This is the drone's face: a cover over the front beam's electronics, keeping off spray and sun, and carrying two satellite antennas that need a clear view of the sky. A flat radio antenna sticks to its inside. 1,000 a year.

Measure from the middle of the beam: x across, y rearward, z up. It rests on two M4 pillars with their tops at (±141, −15.6, 73.4), leaning 12° forward, and on two level tabs with M3 threads at (±107, −109, 44). Each satellite antenna, 17 mm high, sits under a round cap 47 mm across, at (±182, −23) with its seat at z 84; two 2.9 mm tapping screws come up from below, 16 mm in front of and behind the cap's centre, and the antenna's lead passes through the middle.

The electronics reach 95 forward and 52 up. From x ±154 outward the hinge blocks rise 45 mm, and their bolt heads 46, square to the leaning beam. It must come off with a screwdriver or key.

The radio antenna sits beneath it, so the cover can't be metal. ASA keeps its colour and toughness in sunlight, and 1,000 a year of a shape like this suits injection moulding.

The wall is 2.5 mm. Two wings carry the antenna seats, each 55 mm across, and nothing of the cover reaches as high as the antennas' tops. The middle is lower and still clears the electronics. Raised bands and rounded facets stiffen the thin shell.

Four screws hold it, all driven from above. The front two sit in wells reaching down to the tabs; the rear two sit in recesses square to the leaning pillars. Those two holes lean 12° to the tool's opening, so they are drilled.

The underside is open and cut away 2.5 mm clear of the hinge blocks and 1.5 mm clear of their bolt heads. Upright outer faces lean 1.5° or more for release. The face runs plain down to its lower edge, at the full 2.5 mm: nothing sits in it, and even a shallow recess there would thin the wall to 1.2 mm and need a slide.

CAD program (CadQuery, mm):

```python
"""Front cover. The beam's middle is at (0, -248, 494); x runs across, y rearward, z up."""

import math
import cadquery as cq

DRAFT = 1.5
CLEAR = {3: 3.4, 4: 4.5, 5: 5.5, 6: 6.6}
LEAN = 12  # the beam leans forward
FRONT = cq.Plane((0, -248, 494), (1, 0, 0), (0, -math.sin(math.radians(LEAN)), math.cos(math.radians(LEAN))))
BEAM_H = 70
CHEEK_TOP = 45
COVER_WALL, COVER_LOW, COVER_CHIN = 2.5, 446, 437
INSIDE_R = COVER_WALL / 2  # in the cover's inside corners
WING = [((103, -366, 541), (0.04, -1, 0.09)), ((188, -363, 538), (0.4, -1, 0.09)), ((216, -300, 450), (1, 0, 0.03)), ((150, -222, 560), (0, 1, 0.05)), ((103, -366, 541), (-1, -0.9, 0.1)), ((84, -300, 541), (-1, 0, 0.05)), ((125, -335, 555), (0.11, -0.27, 1)), ((103, -366, 541), (0.13, -0.53, 1)), ((202, -290, 558), (1, -0.27, 1)), ((203, -351, 535), (0.7, -0.7, 1))]
BAND = [((100, -336, 563), (0, -0.27, 1)), ((100, -336, 563), (0, -0.85, 1)), ((100, -354, 545), (0, -1, 0.05)), ((79, -246, 587), (-1, -0.1, 0.4)), ((120, -246, 587), (1, -0.16, 0.6)), ((100, -243, 587), (0, 1, 0.1))]
MIDDLE = [((0, -357, 538), (0, -1, 0.04)), ((0, -357, 538), (0, -1, 0.6)), ((0, -348, 553), (0, -0.18, 1)), ((0, -280, 564), (0, 1, 0.06)), ((112, 0, 500), (1, 0, 0.05)), ((-112, 0, 500), (-1, 0, 0.05))]
CAP_AT = (182, -271)
CAP_SEAT = 578
CAP_SEAT_D = 55
CAP_SEAT_R = 2
CAP_SCREW_R = 16
COVER_SCREW_AT, TAB_TOP = (107, -357), 538
POST_X, POST_LONG = 141, 40  # standoffs on the front beam


def tan(degrees):
    return math.tan(math.radians(degrees))


def twin(half):
    """A whole outline from its right half."""
    return [*half, *((-x, y) for x, y in reversed(half))]


def peg(x, y, d, z0, z1, angle=DRAFT):
    """A round boss or core pin, d across at z0, narrower at z1."""
    long = abs(z1 - z0)
    cone = cq.Solid.makeCone(d / 2, d / 2 - long * tan(angle), long, cq.Vector(x, y, z0), cq.Vector(0, 0, z1 - z0))
    return cq.Workplane(obj=cone)


def faceted(faces, inset, r):
    """The convex body behind the faces, moved in by inset, with its edges rounded to r less inset."""
    body = cq.Workplane("XY", origin=(0, -300, 400)).rect(600, 300).extrude(250)
    for point, normal in faces:
        out = cq.Vector(*normal).normalized()
        body = body.cut(cq.Workplane(obj=cq.Solid.makeCylinder(1000, 1000, cq.Vector(*point) - out * inset, out)))
    return body.solids().edges().filter(lambda e: e.BoundingBox().zmax > 401).fillet(r - inset)


def blended(body, other, r):
    """Both as one, with a fillet where they meet."""
    old = cq.Compound.makeCompound(body.edges().vals() + other.edges().vals())

    def is_seam(edge):
        middle = cq.Vertex.makeVertex(*edge.positionAt(0.5).toTuple())
        return edge.BoundingBox().zmax > 401 and old.distance(middle) > 1e-4

    return body.union(other, clean=False).solids().edges().filter(is_seam).fillet(r)


def cover_body(inset):
    """Two wings with a raised band each, and the lower, set-back middle."""
    root = INSIDE_R + inset
    cap_seat = peg(*CAP_AT, CAP_SEAT_D + 1.6 - 2 * inset, 548, CAP_SEAT - inset)
    cap_seat = cap_seat.faces(">Z").edges().fillet(max(CAP_SEAT_R - inset, INSIDE_R))
    right = blended(blended(faceted(WING, inset, 5), cap_seat, INSIDE_R), faceted(BAND, inset, 4), root)
    floor = COVER_WALL - inset
    post_well = cq.Solid.makeCone(
        4.5 + 0.75 * inset,
        10.5 + inset,
        22 - floor,
        FRONT.toWorldCoords((POST_X, 0, BEAM_H / 2 + POST_LONG + floor)),
        FRONT.zDir,
    )
    right = right.cut(cq.Workplane(obj=post_well))
    return blended(blended(faceted(MIDDLE, inset, 6), right, root), right.mirror("YZ"), root)


# All that is left open below the cover: its stepped rim, and the room for the beam and the hinges
rim = (
    cq.Workplane("XZ", origin=(0, -100, 0))
    .polyline(twin([(300, 380), (300, COVER_LOW + 7), (143, COVER_LOW + 7), (133, COVER_LOW), (104, COVER_LOW), (90, COVER_CHIN)]))
    .close()
    .extrude(400)
)
hinge = [FRONT.toWorldCoords((0, y, CHEEK_TOP + 2.5)) for y in (-76, 90)]
beam_room = (
    cq.Workplane("YZ")
    .polyline([(hinge[0].y - 8, 380), (hinge[0].y, hinge[0].z), (hinge[1].y, hinge[1].z), (hinge[1].y, 380)])
    .close()
    .extrude(300, both=True)
    .edges(cq.selectors.NearestToPointSelector(hinge[0].toTuple()))
    .fillet(6)
)

CAP_SCREWS = [(s * CAP_AT[0], CAP_AT[1] + y) for s in (-1, 1) for y in (-CAP_SCREW_R, CAP_SCREW_R)]
COVER_PINS = [
    *(peg(x, y, 3.3, CAP_SEAT + 1, CAP_SEAT - COVER_WALL - 1, 1) for x, y in CAP_SCREWS),
    *(peg(s * CAP_AT[0], CAP_AT[1], 9, CAP_SEAT + 1, CAP_SEAT - COVER_WALL - 1, 1) for s in (-1, 1)),
    *(
        cq.Workplane("XZ", origin=(s * COVER_SCREW_AT[0], COVER_SCREW_AT[1], TAB_TOP))
        .polyline([(0, -1), (1.7, -1), (1.8, COVER_WALL), (3.5, COVER_WALL), (3.9, 20), (0, 20)])
        .close()
        .revolve(360, (0, 0, 0), (0, 1, 0))
        for s in (-1, 1)
    ),
]
COVER_HOLES = (
    cq.Workplane(FRONT)
    .workplane(offset=BEAM_H / 2 + POST_LONG - 0.5)
    .pushPoints([(-POST_X, 0), (POST_X, 0)])
    .circle(CLEAR[4] / 2)
    .extrude(COVER_WALL + 1)
)

cover = cover_body(0).cut(cover_body(COVER_WALL))
well_limit = cover_body(COVER_WALL / 2)
for s in (-1, 1):
    well = peg(s * COVER_SCREW_AT[0], COVER_SCREW_AT[1], 12, 556, TAB_TOP)
    cover = cover.union(well.intersect(well_limit))
for tool in [rim, beam_room, *COVER_PINS, COVER_HOLES]:
    cover = cover.cut(tool)

result = cover
```
